Mechanics connect a gauge hose to a refrigeration line through this fitting. It stands square on a copper tube, 15.88 mm outside with a 1.2 mm wall, over a 3.9 mm hole. The joint is permanent.

The hose end needs a 1/4 in SAE 45 degree flare with 7/16-20 UNF thread. Inside goes a bought valve core with a 5.3 mm thread, 36 to the inch, in its standard chamber. The core's lower end lies 18 mm below the fitting's nose and moves down another 1.5 mm when a hose opens it; it must stay out of the tube's flow.

A hand-tightened cap stands 2.4 mm above the nose, and its top may be at most 27 mm from the tube's surface. A hose can drag on it with 100 N sideways. Pressure 45 bar, 50,000 a year.

Flare, thread and core chamber must share one axis, so they are cut in one chucking on free-cutting C360 brass bar. The saddle is milled afterwards.

The nose stands 21 mm above the tube. At full travel the core reaches 19.5 mm down, so it stays 1.5 mm outside the tube, and the capped port is 23.4 mm high.

The foot is 11 mm across and hollowed to an 8 mm radius, a 0.06 mm gap for silver braze. It laps the hole by 3.55 mm all round, three times the tube's wall. With 100 N at the cap's tip, the braze sees 100 × 23.4 / 129 mm³ = 18 MPa; the tube's wall round the foot needs a test.

The shank is a plain 9 mm, thinner than the thread so that the cutter runs out freely. It offers no flats for a second spanner, so hoses must be tightened by hand only.

The model, in CadQuery:

```python
"""Access fitting."""

import cadquery as cq

CHAMFER = 0.4
TUBE_D = 15.88
BRAZE_D = 16
FITTING_D, FITTING_H = 9, 21
SADDLE_D, SADDLE_H, SADDLE_DROP = 11, 1.8, 2  # the foot
FLARE_THREAD = 11.11
FLARE_START = 12
FLARE_END = 18.5
FLARE_D, NOSE_D = 9.2, 6.4  # 1/4 in SAE 45 degree flare
CORE_THREAD = 5.3
CORE_DRILL = 4.6
CORE_BORE = 3.9
CORE_TAPPED, CORE_SEAT, CORE_SEAT_END = 8, 9.2, 11.5

nose, lead = FITTING_H, (FLARE_THREAD - FLARE_D) / 2
fitting = (
    cq.Workplane("XZ")
    .polyline([
        (CORE_BORE / 2, -SADDLE_DROP), (SADDLE_D / 2, -SADDLE_DROP), (SADDLE_D / 2, SADDLE_H), (FITTING_D / 2, SADDLE_H + CHAMFER),
        (FITTING_D / 2, FLARE_START - lead * 2), (FLARE_THREAD / 2, FLARE_START), (FLARE_THREAD / 2, FLARE_END - lead),
        (FLARE_D / 2, FLARE_END), (FLARE_D / 2, nose - (FLARE_D - NOSE_D) / 2), (NOSE_D / 2, nose),
        (CORE_THREAD / 2, nose), (CORE_THREAD / 2, nose - CORE_TAPPED), (CORE_DRILL / 2, nose - CORE_TAPPED),
        (CORE_DRILL / 2, nose - CORE_SEAT), (CORE_BORE / 2, nose - CORE_SEAT_END),
    ])
    .close()
    .revolve(360, (0, 0, 0), (0, 1, 0))
)

# the saddle, with a braze gap to the tube
saddle = (
    cq.Workplane("YZ")
    .center(0, -TUBE_D / 2)
    .circle(BRAZE_D / 2)
    .extrude(SADDLE_D, both=True)
)

result = fitting.cut(saddle)
```
